This is the main piece of a stationary collet chuck for small lathes; 3,000 a year. Distances run back from its front face.

- Slides in a 19.05 mm bore, 50 mm deep, with 10 mm of setting; two M6 set screws, 12 and 38 mm inside the bore, must not burr the sliding surface.
- ER16 collet: 16 mm at the front face, 8 degrees a side. Closed, its 10.2 mm tail reaches 20.8.
- Nut: M19 x 1, its rear reaching 12.3; it must not touch the shank.
- 10 mm tools enter to 43.5, with coolant round them.
- Stop screw: M8 x 1 x 30, threaded from 7 mm behind its tip; the tip is set from 24 to 44.
- G1/8 hose fitting at the tail, sealing on the end face; 70 bar.
- 17 mm spanner at the tail.
- Collet force 6.3 kN, side force 500 N, thrust 1,500 N.
- Seat true to shank within 0.01 mm; both resist wear.
- Overall length up to 90 mm.

Seat and shank must be hard and true to each other, so I turn the body from 20 mm bar in 16MnCr5, case-harden it and grind both. The nose threads stay soft: the wall between thread root and seat is only 0.9 mm at the mouth and would otherwise harden right through.

The shank starts at 13, clear of the nut, and is 70 long. Spanner flats 16.9 apart use the last 7, leaving 63 for the 50 mm bore and its setting. A flat 1 mm deep keeps screw burrs below the surface.

A 17.6 mm groove lets the grinding wheel run out behind the nose thread. The seat runs out at 19.6 into a 10.5 bore, which clears the collet's tail and leaves 8 mm² round a 10 mm tool. The M8 thread lies between 44 and 60, so the screw keeps at least 8 mm engaged at both ends of its travel. Behind it an 8.8 hole lets the screw in from the tail, through the G1/8 port.

The model, in CadQuery:

```python
"""Body."""

from math import copysign, radians, tan
import cadquery as cq

SHANK_D = 19.05  # 3/4 inch h6, for the bore of a tool post
SHANK_L = 70
END_CHAMFER = 0.6
FLAT_DEPTH = 1  # long flat, for the tool post's set screws
FLAT_L = 66.5
SPANNER_AF = 16.9  # for a 17 mm spanner (ISO 691)
SPANNER_L = 5
RUNOUT_ANGLE = 30
RUNOUT_R = 3
NOSE_D = 19
NOSE_L = 13
NECK_D, NECK_L, NECK_ANGLE = 17.6, 1.2, 30  # thread relief
SEAT_D, SEAT_ANGLE = 16, 8  # ISO 15488 (DIN 6499) ER16 seat
MOUTH_BREAK = 0.1
BORE_D, BORE_L = 10.5, 44  # clears a closed collet's tail, and passes coolant round a 10 mm tool
STOP_D = 8
PORT_D = 9.73
PORT_L = 12
PORT_DRILL_D, PORT_DRILL_L = 8.8, 23  # lets the stop screw pass
PORT_MOUTH_D, PORT_MOUTH_ANGLE = 10, 60  # ISO 1179-1: inside the fitting's seal
DRILL_ANGLE = 140


def slope(angle):
    return tan(radians(angle))


BODY_L = NOSE_L + SHANK_L
SEAT_L = (SEAT_D - BORE_D) / 2 / slope(SEAT_ANGLE)
NECK_END = NOSE_L - (SHANK_D - NECK_D) / 2
NECK_AT = NECK_END - NECK_L
THREAD_END = NECK_AT - (NOSE_D - NECK_D) / 2 / slope(NECK_ANGLE)


def drilled(d, length):
    """Half section of a drilled hole from the origin, with the drill's point; a negative length goes down."""
    tip = length + copysign(d / 2 / slope(DRILL_ANGLE / 2), length)
    return [(0, 0), (d / 2, 0), (d / 2, length), (0, tip)]


# Nose, thread relief and shank
body = (
    cq.Workplane("XZ")
    .polyline([(0, 0), (0, -BODY_L), (SHANK_D / 2, -BODY_L), (SHANK_D / 2, -NOSE_L),
               (NECK_D / 2, -NECK_END), (NECK_D / 2, -NECK_AT), (NOSE_D / 2, -THREAD_END), (NOSE_D / 2, 0)])
    .close()
    .revolve(360, (0, 0, 0), (0, 1, 0))
    .faces("<Z or >Z").edges().chamfer(END_CHAMFER)
)

# From the nose: tool bore, collet seat and stop screw thread; from the tail: clearance bore
bore = (
    cq.Workplane("XZ")
    .polyline([(0, 0), (SEAT_D / 2, 0), (BORE_D / 2, -SEAT_L)] + drilled(BORE_D, -BORE_L)[2:])
    .close()
    .revolve(360, (0, 0, 0), (0, 1, 0))
)
port_drill = (
    cq.Workplane("XZ", origin=(0, 0, -BODY_L))
    .polyline(drilled(PORT_DRILL_D, PORT_DRILL_L))
    .close()
    .revolve(360, (0, 0, 0), (0, 1, 0))
)
body = (
    body.cut(bore).cut(port_drill)
    .faces(">Z").edges(cq.selectors.RadiusNthSelector(0)).chamfer(MOUTH_BREAK)
    .faces(">Z").workplane().hole(STOP_D)
)

# Coolant port
body = body.faces("<Z").workplane().cskHole(PORT_D, PORT_MOUTH_D, PORT_MOUTH_ANGLE, PORT_L)

# Long flat
long_flat = (
    cq.Workplane("XY", origin=(0, -SHANK_D / 2, -BODY_L))
    .box(SHANK_D, FLAT_DEPTH, FLAT_L, centered=(True, False, False))
)
body = body.cut(long_flat)

# Spanner flats, running out toward the nose
flat = (
    cq.Workplane("XZ", origin=(SPANNER_AF / 2, SHANK_D / 2, -BODY_L))
    .polyline([(0, 0), (RUNOUT_R, 0), (RUNOUT_R, SPANNER_L + RUNOUT_R / slope(RUNOUT_ANGLE)), (0, SPANNER_L)])
    .close()
    .extrude(SHANK_D)
    .edges(cq.selectors.NearestToPointSelector((SPANNER_AF / 2, 0, SPANNER_L - BODY_L)))
    .fillet(RUNOUT_R)
)
body = body.cut(flat).cut(flat.mirror("YZ"))

result = body
```
